Please design the wheel of a servo's third gear stage. It is fixed to a pinion that runs on a pin and drives the output.

Datum: the pinion's shoulder, z = 0, on the common axis; mm. The pinion's stub rises from there to z 2.8 and measures 6.535 (js7). Its surface is interrupted by 17 tooth gaps.

The driver has 13 teeth, module 0.4, 20° pressure angle and +0.3 profile shift. It turns 9.6 away, with teeth from z −0.4 to 2.8. The stage ratio is 35:13.

On the other side stands the output's hub, 7.6 in diameter and 11.4 away. A fixed bush begins at z 2.9.

The wheel carries 0.36 N·m at stall and 0.12 N·m in steady work, both ways, in grease. Volume is 30,000 a year.

A plain disc does this job, since nothing has to be reached round. With 35 teeth at module 0.4 and a shift of −0.3, which balances the driver's, it measures 14.56 mm over the tips. That clears the output's hub by 0.3 mm.

The face is 2.5 mm wide. At stall the teeth take 360 / 7 = 51 N, about 135 MPa at the root with a form factor of 0.38. The flanks decide the metal: I estimate 590 MPa in steady work. 42CrMo4 at 30 HRC bears about 760 MPa for good, so it can be cut as sold and left unhardened.

The 6.5 mm hole is reamed to H7 and pressed on the stub, with a 0.15 mm chamfer where the stub enters. No key is needed, and the disc stays symmetrical for hobbing. It is turned, reamed and hobbed.

CAD program (CadQuery, mm):

```python
"""Gear wheel 3, drawn upside down: its chamfered face, at z 2.5 here, rests on the pinion's shoulder."""

import math
import cadquery as cq


class Teeth:
    def __init__(self, count, module, shift, thinning):
        self.count = count
        self.module = module
        self.shift = shift
        self.thinning = thinning  # the thinnings of a pair add up to its backlash


WHEEL_3 = Teeth(35, 0.4, -0.3, 0.03)
PRESSURE_ANGLE = 20
WHEEL_3_T = 2.5
SEAT_3_D = 6.5
SEAT_CHAMFER = 0.15


def tip_d(teeth):
    return teeth.module * (teeth.count + 2 + 2 * teeth.shift)


def root_d(teeth):
    return teeth.module * (teeth.count - 2.5 + 2 * teeth.shift)


def tooth_outline(teeth, outside=None):
    """Involute teeth, the first centred on +X; `outside` cuts them off at that diameter."""
    angle = math.radians(PRESSURE_ANGLE)
    pitch_r = teeth.module * teeth.count / 2
    base_r = pitch_r * math.cos(angle)
    low, high = root_d(teeth) / 2, (outside or tip_d(teeth)) / 2
    thickness = teeth.module * (math.pi / 2 + 2 * teeth.shift * math.tan(angle)) - teeth.thinning

    def polar(r, a):
        return r * math.cos(a), r * math.sin(a)

    def flank(r, side, turn):
        roll = math.acos(min(base_r / r, 1))
        a = turn + side * (thickness / (2 * pitch_r) + math.tan(angle) - angle - math.tan(roll) + roll)
        return polar(r, a)

    radii, step = (low, (low + high) / 2, high), 2 * math.pi / teeth.count
    outline = cq.Workplane("XY").moveTo(*flank(low, -1, 0))
    for k in range(teeth.count):
        rise, fall = [flank(r, -1, k * step) for r in radii], [flank(r, 1, k * step) for r in radii]
        outline = (
            outline.threePointArc(rise[1], rise[2])
            .threePointArc(polar(high, k * step), fall[2])
            .threePointArc(fall[1], fall[0])
            .threePointArc(polar(low, (k + 0.5) * step), flank(low, -1, (k + 1) * step))
        )
    return outline.close()


teeth = WHEEL_3
thickness = WHEEL_3_T
seat_d = SEAT_3_D

wheel = (
    tooth_outline(teeth)
    .extrude(thickness)
    .faces(">Z")
    .workplane(origin=(0, 0, thickness))
    .cskHole(seat_d, seat_d + 2 * SEAT_CHAMFER, 90)
)

result = wheel
```
